- Seats four parked pallets; an arm lowers each in and draws back. 300 a year.
- Datum: machine centre, x right, y rearward. Coupling faces, and the way each pallet points (anticlockwise from x): (−84.5, −39.9) 266°; (−100.3, −15.4) 255°; (−106.3, 23.6) 241°; (−103.8, 58.9) 221°.
- Pallet, nickel-plated, measured from its coupling face: 17 mm wide from 7.5 to 32.5 mm, then narrowing to 8 mm at 41.7. Lower edges chamfered 0.8. Its 19 mm wide head, 0 to 4 mm, stays outside.
- The arm's hand lies behind the coupling face, as low as the pallet: 19 mm wide, 8 mm long, rear corners cut 2.5 mm. Its seal reaches 8.8 mm into the pallet, so it must draw back 8.8 mm before it can lift; the arm turns it by up to 4° on the way.
- A nozzle hangs 4.3 mm below the pallet, 28.7 mm along and 1.8 mm off centre. It must touch nothing.
- Below: a flat aluminium plate with 3 mm dowels, 4 mm high, at (−87.2, −78.5) and (−133, 33.5).
- Above: a steel cover that keeps pallets from sliding out. M2 screws join all three at (−100, −54), (−117.5, −15), (−125, 26.5).
- Ethanol, 4 to 40 °C.

Pallets rub in and out here for the machine's whole life, so I choose acetal: it slides dry, spares their nickel and stands ethanol. At 300 a year it is milled from plate.

Each pocket follows the pallet with 0.35 mm of play a side and is 2.5 mm deep. Its upper edge has a 0.5 mm chamfer; with the pallet's own 0.8 mm, a pallet set down 1 mm off still drops in. 

The seat lies 5 mm above the plate, which keeps the nozzle 0.7 mm clear of it. A 12 mm wide slot, right through and open to the front, gives the nozzle room and leaves the pallet resting on both sides and at its nose.

Docks 22 mm wide leave outer walls of 2.15 mm, but 1.65 mm on one side of the third and fourth. They begin 4.6 mm from the coupling face, 0.6 mm clear of the pallet's head.

The first dock can't be used at the brief's place. The second dock's side wall would stand only 0.26 mm from the hand there, and the hand, drawn back 8.8 mm, would run 1.6 mm into it. To clear it by 0.8 mm would take 2.4 mm off a wall of 2.15 mm. So I draw the first dock at (−81.5, −40.5) and 269°, and its dowel hole at (−82.2, −79.2). The hand then has 3.1 mm, and still 0.8 mm when drawn back.

This departs from the brief, so the lead engineer has yet to agree to the new place. I ask the plate's designer to move the dowel and the outline there, the cover's designer to move the first dock's opening and outline, and the arm's designer to send the hand there, with the forearm turned 3° further.

At the second and third docks the hand, drawn back, would clear a 2.15 mm side wall of the next dock by only 0.3 and 0.2 mm, less than the pallet's 0.35 mm of play, so it could catch. The third and fourth docks therefore lose 0.5 mm from the outside of that wall, and I ask the cover's designer for the same. The liner keeps 1.65 mm there, and the hand has 0.8 and 0.7 mm.

The first dock's dowel hole is round, 3.05 mm. Between the dowels, 124 mm apart, acetal grows about 0.2 mm more than aluminium over 18 °C. Two round holes would give only 0.05 mm, so the liner would bind on its dowels, 0.15 mm short. The hole at (−133, 33.5) is therefore a slot 3.05 mm wide and 3.5 mm long, pointing at the other dowel, which gives 0.25 mm each way. How the liner then takes heat and cold is still to be tested.

The model, in CadQuery:

```python
"""Left dock liner."""

import math
import cadquery as cq

SHAFT = (-15, 42)
LINK = 63
HAND_AT = (57, -8)
PALLET_W = 17
NOSE_W = 8
CHIP_X = 8.5
CHIP_L = 24
CHIP_PLAY = 0.1
PLUNGER_X = CHIP_X + CHIP_L + 2 * CHIP_PLAY
PLUNGER_L = 9
PALLET_L = PLUNGER_X + PLUNGER_L
# angles of the arm's link and forearm; the first dock's 269 keeps the hand off the second dock
LEFT_DOCKS = [(204, 269), (184, 255), (154, 241), (130, 221)]
LINER_T = 7.5
DOCK_SEAT = 5
DOCK_MOUTH = 4.6
DOCK_END = 44.5
DOCK_W = 22
HAND_ROOM = 0.5  # off the third and fourth docks' side walls, for the hand as it draws back
DOCK_PLAY = 0.35
DOCK_LEAD = 0.5
DOWEL_D = 3
DOWEL_SLOT = 3.5
CLEAR = {2: 2.4, 2.5: 2.9, 3: 3.4, 4: 4.5}


def polar(p, r, angle):
    return p[0] + r * math.cos(math.radians(angle)), p[1] + r * math.sin(math.radians(angle))


def spot(place, x, y):
    return (place * cq.Location((x, y, 0))).toTuple()[0][:2]


def hand_frame(link, forearm):
    shift = cq.Location((*polar(SHAFT, LINK, link), 0))
    turn = cq.Location((0, 0, 0), (0, 0, 1), forearm)
    return shift * turn * cq.Location((*HAND_AT, 0))


DOCKS = [hand_frame(*d) for d in LEFT_DOCKS]
LINER_DOWELS = [spot(dock, PALLET_L - 3, 0) for dock in (DOCKS[0], DOCKS[-1])]
LINER_SCREWS = [(-100, -54), (-117.5, -15), (-125, 26.5)]


def meet(a, x, b, y):
    """Where the line across dock a at x meets the line along dock b at y."""
    y0, y1 = (spot(b.inverse * a, x, t)[1] for t in (0, 1))
    return spot(a, x, (y - y0) / (y1 - y0))


def upright_at(points):
    """Picks the upright edges that stand on the given points."""
    return lambda e: any(math.dist((e.Center().x, e.Center().y), p) < 0.01 for p in points)


def dock_plate():
    """The docks as one stepped outline, extruded to the liner's thickness."""
    w = DOCK_W / 2
    sides = [w, w, w - HAND_ROOM, w - HAND_ROOM]
    pairs = list(zip(DOCKS, DOCKS[1:]))
    mouths = []
    for k, (a, b) in enumerate(pairs):
        mouths += [spot(a, DOCK_MOUTH, sides[k]), meet(a, DOCK_MOUTH, b, sides[k + 1])]
    inside = mouths[1::2]
    mouths += [spot(DOCKS[-1], DOCK_MOUTH, y) for y in (sides[-1], -w)]
    noses = [p for a, b in pairs[::-1] for p in (spot(b, DOCK_END, -w), meet(b, DOCK_END, a, -w))]
    noses += [spot(DOCKS[0], DOCK_END, y) for y in (-w, w)]
    return (
        cq.Workplane("XY")
        .polyline(mouths + noses)
        .close()
        .extrude(LINER_T)
        .edges("|Z")
        .filter(upright_at(noses))
        .fillet(8)
        .edges("|Z")
        .filter(upright_at(inside))
        .fillet(2.2)
    )


def pallet_plan(play, shoulder):
    """The pallet's frame and pointed nose."""
    shoulder, w = shoulder - play, PALLET_W / 2 + play
    half = [(shoulder, w), (CHIP_X + CHIP_L + play, w), (PALLET_L + play, NOSE_W / 2 + play)]
    points = [(x, -y) for x, y in half] + half[::-1]
    return cq.Sketch().polygon(points + points[:1]).vertices("not <X").fillet(2.5)


plan = pallet_plan(DOCK_PLAY, DOCK_MOUTH - 0.5)
pocket = cq.Workplane("XY", origin=(0, 0, DOCK_SEAT)).placeSketch(plan).extrude(LINER_T)
lead = (
    cq.Workplane("XY", origin=(0, 0, LINER_T - DOCK_LEAD))
    .placeSketch(plan)
    .extrude(DOCK_LEAD, taper=-45)
)
# room for the nozzle
nozzle = cq.Workplane("XY").box(34, 12, LINER_T, centered=(False, True, False)).edges("|Z").fillet(3.2)

liner = dock_plate()
for dock in DOCKS:
    for tool in (pocket, lead, nozzle):
        liner = liner.cut(cq.Workplane(obj=tool.val().moved(dock)))

for d, points in ((CLEAR[2], LINER_SCREWS), (DOWEL_D + 0.05, LINER_DOWELS[:1])):
    liner = liner.cut(cq.Workplane("XY").pushPoints(points).circle(d / 2).extrude(LINER_T))

# acetal outgrows the plate, so the second dowel has a slot that points at the first
(x0, y0), (x1, y1) = LINER_DOWELS
along = math.degrees(math.atan2(y1 - y0, x1 - x0))
slot = cq.Workplane("XY").pushPoints(LINER_DOWELS[1:]).slot2D(DOWEL_SLOT, DOWEL_D + 0.05, along)
liner = liner.cut(slot.extrude(LINER_T))

result = liner
```
